- Six of these link an air piston to the spring-loaded pressure plate of a brake, through the housing wall between them.
- They stand parallel to the brake's axis on a 154 mm circle. The holes in the wall and the recesses in the piston are cut to suit the rod.
- From the plate's face to the floor of the piston's recess is 20 mm.
- An M4 screw runs from the plate through each rod into the piston and holds the three together.
- Load: 9.7 kN of springs, shared by six, pressing on the ends each time air frees the brake.
- The plate end must also catch the lip of the friction ring and draw it back. The lip's edge is at radius 73.75 mm when new, and 0.93 mm less when worn out.
- 3,600 a year.

The lip sets the diameter. A 12 mm rod centred at radius 77 reaches in to 71 mm and covers the new lip by 2.75 mm and the worn one by 1.8 mm. An 8 mm rod would reach only 73 mm and lose the lip before it is worn out.

Strength follows easily. Each rod carries 1.6 kN from the springs and about 4 kN from its own M4 screw, if that is of grade 8.8 and normally tightened. Together that is 5.6 kN on a chamfered end of π/4 × (11² − 4.5²) = 79 mm², or 71 MPa, which a piston in aluminium 6061-T6 stands too.

The rod is a plain sleeve, 20 mm long, with a 4.5 mm hole for the screw. It is drilled and parted off from ground 12 mm bar in free-cutting steel, so the outside needs no work and 3,600 a year run quickly on a bar lathe. A 0.5 mm chamfer on one end leads it into the piston. The finish is blackened.

CAD program (OpenSCAD, mm):

```openscad
// Push rod.

$fn = 96;

CLEAR = 4.5;  // M4
LEAD = 1;  // the chamfer on the piston end is half of this
ROD_D = 12;
ROD_L = 20;

rotate_extrude()
    polygon([
        [CLEAR / 2, 0],
        [ROD_D / 2, 0],
        [ROD_D / 2, ROD_L - LEAD / 2],
        [ROD_D / 2 - LEAD / 2, ROD_L],
        [CLEAR / 2, ROD_L]
    ]);
```
